- Drives the hollow input of a strain wave reducer by toothed belt, in two joints of a small robot arm. One part must serve both.
- Datum: the end face of the reducer's input. It is 37 mm across over its last 5.7 mm and has four M3 threads, 5 deep, on a 30.5 mm circle.
- In one joint a cable tube, 23.2 mm across, runs through the middle and must not be touched.
- Belt: HTD 3M, 6 mm wide, its middle 4.5 mm behind the datum. The motor's pulley has 36 teeth and two flanges, 7 mm apart; the belt must reduce by 1.22.
- Peak torque 1.4 N m, up to 3,750 rpm.
- Dry, closed room, up to 60 °C.
- 3,000 a year.

A reduction of 1.22 from 36 teeth asks for 44, which is 42.0 mm at the pitch line. The belt then pulls with 1.4 / 0.021 = 67 N, so aluminium 6061-T6 is strong enough, and it keeps the fast side light.

I turn the body and mill the grooves from the open end, 2 mm wide and 1.3 deep, with tips rounded to 0.3 to spare the belt. The toothed part is 8 mm long, so the belt ends 0.5 mm inside it. The grooves stop 0.5 mm short of the collar.

That collar centres the pulley: its inside slips 2 mm over the 37 mm input. It is 1.6 mm higher than the teeth but does not guide the belt, which runs 1.5 mm from it and would meet the closed ends of the grooves first. The flanges of the motor's pulley guide the belt, with 0.5 mm of play to each side. Four 3.4 mm holes take the screws; their heads fit between the bore and the tooth grooves. The 24.5 mm bore clears the cable tube by 0.65 mm all round.

The part in build123d (millimetres):

```python
"""Pulley 20."""

import math
from collections import namedtuple
from build123d import *

DRAFT = 1.2  # degrees, castings and mouldings
LEAD_IN = 0.4  # chamfer on seats and shaft ends
PITCH = {2.5: 0.45, 3: 0.5, 4: 0.7, 5: 0.8, 6: 1, 8: 1.25}
CLEAR = {2.5: 2.9, 3: 3.4, 4: 4.5, 5: 5.5, 8: 9}
WAYS = {"+X": (1, 0, 0), "-X": (-1, 0, 0), "+Y": (0, 1, 0), "-Y": (0, -1, 0), "+Z": (0, 0, 1), "-Z": (0, 0, -1)}
Reducer = namedtuple("Reducer", "name ratio od flange pcd n body depth out out_d out_pcd out_n out_m bore shaft tail in_d in_pcd grams spigot", defaults=(0,))
SIZE_20 = Reducer("sealed hollow strain wave reducer, size 20, 100 to 1, 40 N m, bore 24 to order", 100, 95, 8, 84, 12, 74, 25.5, 19, 70, 62, 16, 3, 24, 30, 31.5, 37, 30.5, (938, 276, 120))
BELTS = {"J1": (44, 36, 72), "J2": (44, 36, 100), "J3": (44, 36, 119), "J4": (36, 36, 64), "J5": (24, 16, 85), "J6": (16, 16, 81)}
BELT_PITCH = 3
BELT_LAND = 0.38
GROOVE_WIDTH, GROOVE_DEPTH, TIP_ROUND = 2, 1.3, 0.3  # HTD 3M, ISO 13050
INPUT_FACE = 8
INPUT_PILOT = 2


def pitch_radius(teeth):
    return teeth * BELT_PITCH / (2 * math.pi)


def polar(r, degrees, centre=(0, 0)):
    return centre[0] + r * math.cos(math.radians(degrees)), centre[1] + r * math.sin(math.radians(degrees))


def ring(pcd, n, start=0, centre=(0, 0)):
    return [polar(pcd / 2, start + 360 * k / n, centre) for k in range(n)]


def point(way, level, spot):
    """A point on the face across `way` at `level`; spot gives its other two coordinates in the order x, y, z."""
    p = list(spot[:2])
    p.insert("XYZ".index(way[-1]), level)
    return tuple(p)


def facing(way, level=0, spot=(0, 0)):
    return Plane(point(way, level, spot), x_dir=(0, 1, 0) if "X" in way else (1, 0, 0), z_dir=WAYS[way])


def outline(circles, inset=0.0, way="+Z"):
    """The sketch of an outline, for a plane that faces `way`."""
    if way in ("+Y", "-Z", "-X"):
        circles = [(u, -v, r) for u, v, r in reversed(circles)]
    circles = [(Vector(u, v), r - inset) for u, v, r in circles]
    with BuildSketch(mode=Mode.PRIVATE) as sketch:
        if len(circles) == 1:
            with Locations(circles[0][0]):
                Circle(circles[0][1])
        else:
            pairs = list(zip(circles, circles[1:] + circles[:1]))
            normals = [math.degrees(math.atan2((b - a).Y, (b - a).X) - math.acos((ra - rb) / (b - a).length)) for (a, ra), (b, rb) in pairs]
            with BuildLine():
                for k, ((a, ra), (b, rb)) in enumerate(pairs):
                    first, last = normals[k - 1], normals[k]
                    sweep_angle = (last - first) % 360 if ra > 0 else -((first - last) % 360)
                    ThreePointArc(*(a + polar(ra, first + sweep_angle * t) for t in (0, 0.5, 1)))
                    Line(a + polar(ra, last), b + polar(rb, last))
            make_face()
    face = sketch.face()
    return face if face.normal_at().Z > 0 else -face


def pad(circles, start, end, axis="Y", inset=0.0, taper=DRAFT, edge=0.0, mode=Mode.ADD):
    """Extrudes an outline along an axis from start to end (or to two ends), narrowing by the draft; edge rounds the end."""
    halves = []
    for stop in end if isinstance(end, tuple) else (end,):
        way = ("+" if stop > start else "-") + axis
        with BuildPart(mode=Mode.PRIVATE) as half:
            extrude(outline(circles, inset, way), abs(stop - start))
            if taper:
                draft([f for f in half.faces() if abs(f.normal_at().Z) < 0.5], Plane.XY, taper)
            if edge:
                fillet(half.faces().sort_by(Axis.Z)[-1].edges(), edge)
        halves.append(half.solid().moved(facing(way, start).location))
    add(halves[0].fuse(*halves[1:]) if halves[1:] else halves[0], mode=mode)


def pocket(circles, start, end, axis="Y", **more):
    pad(circles, start, end, axis, mode=Mode.SUBTRACT, **more)


def turned(profile, planes=(Plane.XY,), mode=Mode.ADD):
    """Revolves a profile of (radius, z) about the normal of each plane."""
    with BuildPart(mode=Mode.PRIVATE) as body:
        with BuildSketch(Plane.XZ):
            Polygon(*profile, align=None)
        revolve(axis=Axis.Z)
    add([body.solid().moved(plane.location) for plane in planes], mode=mode)


Cut = namedtuple("Cut", "kind name way level spots d depth cored", defaults=(0,))


def drilled(name, way, level, spots, d, depth):
    return Cut("drill", name, way, level, spots, d, depth)


def pilot_hole(cut):
    """Diameter and depth of the drill that goes first."""
    if cut.kind == "tap":
        return round(cut.d - PITCH[cut.d], 2), cut.depth + 2 * PITCH[cut.d]
    return (round(cut.d - 0.2, 1), cut.depth + 0.8) if cut.kind == "ream" else (cut.d, cut.depth)


DRILL_POINT = math.tan(math.radians(20))  # of a 140 degree drill, for each mm of radius


def machine(cuts):
    for cut in cuts:
        r, floor = cut.d / 2, -cut.depth
        if cut.kind == "face":
            pocket(cut.spots, cut.level, cut.level + int(cut.way[0] + "1") * floor, cut.way[1], taper=0)
            continue
        if cut.kind == "arc":
            with BuildSketch(Plane.XY.offset(cut.level), mode=Mode.PRIVATE) as track:
                SlotArc(Edge.make_three_point_arc(*cut.spots), cut.d)
            extrude(track.sketch, floor, dir=WAYS[cut.way], mode=Mode.SUBTRACT)
            continue
        if cut.kind == "round":  # a face round a hub, which is left standing
            turned([(cut.cored / 2, 0), (r, 0), (r, floor), (cut.cored / 2, floor)], [facing(cut.way, cut.level, cut.spots[0])], Mode.SUBTRACT)
            continue
        if cut.kind in ("bore", "lead_in"):
            wall = [(r + LEAD_IN, 0), (r, -LEAD_IN), (r, floor), (0, floor)]
        elif cut.kind in ("recess", "sink", "line_bore"):
            wall = [(r, 0), (r, floor), (0, floor)]
        else:
            d, depth = pilot_hole(cut)
            wall = [(r, 0), (r, floor), *([(d / 2, floor), (d / 2, -depth)] if d < cut.d else []), (0, -depth - DRILL_POINT * d / 2)]
        turned([(0, 0), *wall], [facing(cut.way, cut.level, spot) for spot in cut.spots], Mode.SUBTRACT)


def eased(profile, corners, size=LEAD_IN):
    """A profile with these corners chamfered."""
    out = []
    for k, p in enumerate(profile):
        if k not in corners:
            out.append(p)
            continue
        for q in (profile[k - 1], profile[(k + 1) % len(profile)]):
            t = size / math.dist(p, q)
            out.append((p[0] + t * (q[0] - p[0]), p[1] + t * (q[1] - p[1])))
    return out


def input_pulley_profile(unit, teeth):
    r, bore = pitch_radius(teeth) - BELT_LAND, unit.bore / 2 + 0.25
    return eased([(bore, -INPUT_FACE), (r, -INPUT_FACE), (r, 0), (r + 1.6, 0), (r + 1.6, INPUT_PILOT), (unit.in_d / 2, INPUT_PILOT), (unit.in_d / 2, 0), (bore, 0)], (0, 4, 5))


def input_pulley_cuts(unit):
    return [drilled("screw holes", "-Z", -INPUT_FACE, ring(unit.in_pcd, 4), CLEAR[3], INPUT_FACE + 0.5)]


unit = SIZE_20
teeth = BELTS["J1"][0]

tip = pitch_radius(teeth) - BELT_LAND
with BuildPart() as pulley:
    turned(input_pulley_profile(unit, teeth))
    with BuildSketch(Plane.XY.offset(-INPUT_FACE)) as grooves:
        Circle(tip + GROOVE_WIDTH)
        Circle(tip, mode=Mode.SUBTRACT)
        with PolarLocations(tip - GROOVE_DEPTH + GROOVE_WIDTH / 2, teeth):
            Circle(GROOVE_WIDTH / 2)
        fillet(grooves.face().inner_wires()[0].vertices(), TIP_ROUND)
    extrude(amount=INPUT_FACE - 0.5, mode=Mode.SUBTRACT)
    machine(input_pulley_cuts(unit))

result = pulley.part
```
